The weatherproof outside of a delivery robot's cargo lid is wanted for 60 robots a year. The datum is the hinge line, 6 mm below the lid's top. The lid fills a gap 380 mm wide between side panels, and reaches from 6 mm ahead of the line, where the body stands 3 mm away, to 386 mm behind it. A 10 mm core and a 1.5 mm plate are bonded inside. Two hinges, 110 mm each side of the middle, are 42 mm wide over their pins and 6 mm in radius about the line. Each has a fixed arm, also 6 mm in radius, that slopes back to a stop pin 12 mm behind the line and 6 mm below it. A display with a 160 × 66 mm body and 170 × 76 mm glass drops in from above, centred 250 mm behind the line. The lid swings 90 degrees, outdoors at times.

A shallow tray in one colour, at 60 a year, suits vacuum forming: one simple tool, 4 mm ASA sheet, about 3 mm after stretching. ASA keeps its colour in the sun.

- The walls have 3 degrees of draft to leave the tool. At their lower edge the lid is about 374.5 mm wide, which leaves nearly 3 mm to each side panel.
- The top edge is rounded to 6 mm, close to concentric with the hinge line, so the gap to the body ahead stays open as the lid swings.
- The tray is 16 mm deep. Skin, core and plate take 14.5 mm, so the wall hangs 1.5 mm lower and drips clear of the plate.
- Two notches, 48 mm wide, end 10 mm behind the hinge line. They clear the pins by 3 mm and the hinges by 4 mm at the line. The arms to the stop pins pass under the skin, about 1.2 mm from the notches' lower edge when the lid is shut; this gap grows as the lid opens.
- The display's window is 161 × 67 mm. Its body passes with 0.5 mm to spare, and 4.5 mm of skin remains under the glass for a sealing tape.

The model, in CadQuery:

```python
"""Lid skin."""

import math
import cadquery as cq

WALL = 3
LID_W, LID_END, LID_EDGE_R, LID_CORNER_R = 374, 386, 6, 9
DISPLAY_W, DISPLAY_H, DISPLAY_Y = 170, 76, 250
GLASS_LAP = 5
LID_H = 16
HINGE_X = 110
NOTCH_W = 48
NOTCH_END = 10
BOTH = (-1, 1)


def sin(degrees):
    return math.sin(math.radians(degrees))


def lid_body(inset, depth):
    """The lid about its hinge line, solid, with 3 degrees of draft."""
    height = depth - inset
    # the profile is drawn at the open rim, where the draft has widened it
    less = inset * (1 - sin(3)) + 0.6 - height * math.tan(math.radians(3))
    profile = (
        cq.Sketch()
        .rect(LID_W - 2 * less, LID_END + LID_EDGE_R - 2 * less)
        .vertices()
        .fillet(LID_CORNER_R - less)
    )
    return (
        cq.Workplane("XY", origin=(0, (LID_END - LID_EDGE_R) / 2, LID_EDGE_R - depth))
        .placeSketch(profile)
        .extrude(height, taper=3)
        .faces(">Z")
        .edges()
        .fillet(LID_EDGE_R - inset)
    )


def hinge_notches(end):
    return (
        cq.Workplane("XY")
        .pushPoints([(s * HINGE_X, end - 20) for s in BOTH])
        .box(NOTCH_W, 40, 2 * LID_H)
        .edges("|Z")
        .fillet(4)
    )


def display_window():
    return (
        cq.Workplane("XY")
        .box(DISPLAY_W - 2 * GLASS_LAP + 1, DISPLAY_H - 2 * GLASS_LAP + 1, 2 * LID_H)
        .edges("|Z")
        .fillet(4)
    )


def make_lid_skin():
    return (
        lid_body(0, LID_H)
        .cut(lid_body(WALL, LID_H + 2))
        .cut(hinge_notches(NOTCH_END))
        .cut(display_window().translate((0, DISPLAY_Y, 0)))
    )


result = make_lid_skin()
```
